The rear leg of a small aircraft is a streamlined plastic fairing that stands on the ground. It needs a core that carries side load up into the tail boom and keeps the leg attached.

Heights are from the ground, on the leg's vertical axis:
- Leg: 12 thick at height 50, 18 at 150 and 21 at its top, 298. The core is glued into it. The holes in leg, saddle and tube are 0.2 wider than the core.
- Tail boom: aluminium tube 32 across with a 1 mm wall, centre at 374. The core may pass through it.
- A plastic saddle lies round the tube; its flat seat on top is at 393, 18 across.
- At most 15 may stand above that seat.
- Landing puts 126 N upward and 63 N sideways on the foot.
- Tightening must not crush the tube.

Quantity: 120 a year. The leg should come off with one spanner.

Side load governs. At the underside of the tail boom, height 358, 63 N gives 22.6 N m. A 12 mm rod then sees 133 MPa, well inside what 7075-T6 stands. An 8 mm rod would see about 450 MPa, with almost nothing in hand.

So the rod keeps its full 12 mm right through the tube and is only turned down above it, to an M8 thread for a washer and lock nut. It is sawn from bar, and one end is turned.

The shoulder lies at 392.8, just 0.2 mm below the saddle's seat. The nut can squeeze the saddle by that much and no more; after that the washer bears on the rod, and the thin tube is safe. This holds only if the rod is set to the leg and saddle as made, as told below. A small chamfer on the shoulder leads the rod through the holes.

A groove next to the shoulder, 2 mm wide and 6.2 mm across, lets the nut get that far. The washer is 1.6 mm thick, but without the groove an M8 thread cut up to a shoulder ends 2.5 to 3.75 mm short of it. The nut would jam there and leave the leg loose.

At the bottom it stops at height 161. That gives 137 mm of glued grip in the leg, and further down the leg gets too thin to house it.

The floor of its bore lies 1 mm lower, at 160. If the rod stood on it, the plastic parts would set the height of its shoulder. Leg and saddle can each be 0.3 mm out. The leg could then be 0.4 mm loose, or the saddle be squeezed by 0.8 mm instead of 0.2. The 1 mm of room is more than both errors together, so the rod can be set to the right height. It is glued in with the leg held against the saddle and the shoulder 0.2 mm below the seat. The saddle's underside and the rod above the leg are waxed first, or squeezed-out glue could hold them together and the leg would no longer come off. Leg and saddle are marked as a pair: two saddles can differ by 0.6 mm, so on another one the leg could again be 0.4 mm loose.

The model, in FreeCAD:

```python
"""Leg rod. Passes the tail boom at its full diameter; its shoulder stops the washer before the tube is crushed."""

import FreeCAD as App
import Part
from FreeCAD import Vector

TAIL_Z = 374
TAIL_BOOM_D = 32
ROD_D = 12
ROD_Z = (161, 407)  # ends 1 above the floor of its bore, so that the shoulder can be set to the saddle's seat
GROOVE_D, GROOVE_W = 6.2, 2  # thread relief next to the shoulder; lets the nut reach the washer

SADDLE_R = TAIL_BOOM_D / 2 + 4
LEG_SEAT = TAIL_Z + SADDLE_R - 1
LEG_ROD = [(0, ROD_Z[0]), (ROD_D / 2, ROD_Z[0]), (ROD_D / 2, LEG_SEAT - 0.7), (ROD_D / 2 - 0.5, LEG_SEAT - 0.2), (GROOVE_D / 2, LEG_SEAT - 0.2),
           (GROOVE_D / 2, LEG_SEAT - 0.2 + GROOVE_W), (4, LEG_SEAT - 0.2 + GROOVE_W), (4, ROD_Z[1] - 0.8), (3.2, ROD_Z[1]), (0, ROD_Z[1])]

points = [Vector(r, 0, z) for r, z in LEG_ROD]
profile = Part.Face(Part.makePolygon(points + points[:1]))

result = profile.revolve(Vector(0, 0, 0), Vector(0, 0, 1), 360)
Part.show(result)
```
